- Fixes a removable load deck to one of its four posts.
- Datum: the underside of the deck beam, which rests on the post and reaches 7 mm beyond the post's outer face.
- The post is 30 mm wide. An M8 bolt passes through it 17 mm below the datum, square to that face.
- A 1.6 mm washer between post and tab takes up welding errors.
- At the two rear posts, the wall of a panel box lies against the post's rear face. It reaches 8 mm beyond the post's outer face, and its top is 5 mm below the datum.
- At the bolt: 480 N fore and aft in a hard stop, or 350 N sideways when the carrier stands across a 15 degree ramp.
- 1200 a year, outdoors.

Behind the washer, 5.4 mm of beam remain to weld to, so the tab is a flat piece of 4 mm S355, laser-cut and welded by its top edge. It needs no fold.

It is 26 mm wide and 34 mm long, which puts the bolt at half its length. At the post's full width of 30 mm, a rear tab's edge would lie in line with the panel box's wall, with no gap, while the 9 mm holes in tab and post let it stray by 1 mm. The narrower tab leaves 2 mm on each side.

The sideways load decides the thickness, as it bends the tab about its thin direction: 350 × 17 / (26 × 4² / 6) = 86 MPa at the weld. Fore and aft the tab is bent on edge and sees about 18 MPa. S355 bears both easily.

The hole is 9 mm, which gives the M8 bolt some play for the two weldments. At least 8.5 mm of steel remain around it. The lower corners are rounded to 5 mm, since they hang free where hands reach in. The tab is coated with the deck.

CAD program (CadQuery, mm):

```python
"""Deck tab, drawn lying flat: y = 0 is the datum and y points up. DECK_Z and TAB_BOLT_Z are heights above the floor."""

import cadquery as cq

CLEAR = {3: 3.4, 4: 4.5, 5: 5.5, 6: 6.6, 8: 9, 12: 13, 16: 17}  # clearance holes
DECK_Z = 420
DECK_T = 4
DECK_TUBE = 20
UNDER_DECK = DECK_Z - DECK_T - DECK_TUBE
TAB_T, TAB_H, TAB_BOLT_Z = 4, 34, 379  # tabs that tie the deck to its posts
FRAME_TUBE = 30
TAB_INSET = 2  # on each side of the post's width, clear of the panel box's wall

tab = (
    cq.Workplane("XY")
    .box(FRAME_TUBE - 2 * TAB_INSET, TAB_H, TAB_T, centered=(True, False, False))
    .translate((0, -TAB_H, 0))
    .edges("|Z and <Y")
    .fillet(5)
    .cut(
        cq.Workplane("XY")
        .center(0, TAB_BOLT_Z - UNDER_DECK)
        .circle(CLEAR[8] / 2)
        .extrude(TAB_T)
    )
)

result = tab
```
